Waste heat from a thermal cycler's drawer, up to 5.1 kJ in an 11 s cooling ramp, arrives through a flat 86 mm wide plate with a thin pad under it, and this part gives it to air that a fan of at most 65 m³/h draws from front to rear. It also joins that plate to the drawer's carriage, whose side walls stand 86 mm apart with three screw holes each, 31 mm apart and 4 mm below the pad; from the middle hole, the plate's M3 screws come down 10 mm ahead and 20 mm behind, 34 mm to each side, the fan's duct begins 39.5 mm behind, 89 mm wide inside and reaching 52 mm below the pad, and a lead screw runs 65 mm below the pad. A hand on the open drawer presses with 100 N 224 mm ahead of the middle hole. Yearly need: 3,600.

Fins and base should be one piece of metal, as a joint between them would hold back heat. I have the fins skived from a block of 6063-T6, which conducts well and allows thin, close fins.

There are 29 fins, 0.8 mm thick at 3 mm pitch, running along the air's path. At 46 × 75 mm each they offer 29 × 2 × 46 × 75 = 200,000 mm², some 30 times the area of the base. They end 54 mm below the pad, about as deep as the duct reaches and 11 mm clear of the lead screw. The sink is 75 mm long, which leaves 2 mm to the duct.

The base is 8 mm thick because it holds threads from two sides. The M3 holes from above are 5.5 mm deep and stop short of the fins, and those in the sides lie at mid-thickness. The hand's load turns the sink between its walls: 100 × 224 / 62 / 2 = 181 N on each outer side screw, plus 100 / 6 = 17 N of direct load. On an M3 stress area of 5 mm² that is 40 MPa.

The model, in CadQuery:

```python
"""Heat sink, where it stands in the instrument with the drawer shut.

The front is towards -Y, the middle side holes are at y = 187.5, and the pad's underside is at z = 187.75.
"""

import cadquery as cq

SIDES = (-1, 1)
SPREADER_W = 86
SPREADER_T = 12
SPREADER_TOP = 200
SINK_Y, SINK_L, SINK_BASE, FINS, FIN_T, FIN_PITCH, FIN_H = 187.5, 75, 8, 29, 0.8, 3, 46
PAD_T = 0.25
SPREADER_LOW = SPREADER_TOP - SPREADER_T
SINK_TOP = SPREADER_LOW - PAD_T
FINS_X = (FIN_T - SPREADER_W + (FINS - 1) * FIN_PITCH) / 2

TRAY_SCREWS = [(d, 0) for d in (-31, 0, 31)]
SINK_SCREWS = [(s * 34, d) for s in SIDES for d in (-10, 20)]

base = (
    cq.Workplane("XY", origin=(0, SINK_Y, SINK_TOP - SINK_BASE))
    .rect(SPREADER_W, SINK_L)
    .extrude(SINK_BASE)
)
fins = (
    cq.Workplane("XY", origin=(FINS_X, SINK_Y, SINK_TOP - SINK_BASE))
    .rarray(FIN_PITCH, 1, FINS, 1)
    .rect(FIN_T, SINK_L)
    .extrude(-FIN_H)
)
sink_holes = (
    cq.Workplane("XY", origin=(0, SINK_Y, SINK_TOP))
    .pushPoints(SINK_SCREWS)
    .circle(3 / 2)
    .extrude(-5.5)
)
sink = base.union(fins).cut(sink_holes)

for s in SIDES:
    tray_holes = (
        cq.Workplane("YZ", origin=(s * SPREADER_W / 2, SINK_Y, SINK_TOP - SINK_BASE / 2))
        .pushPoints(TRAY_SCREWS)
        .circle(3 / 2)
        .extrude(-s * 7.5)
    )
    sink = sink.cut(tray_holes)

result = sink
```
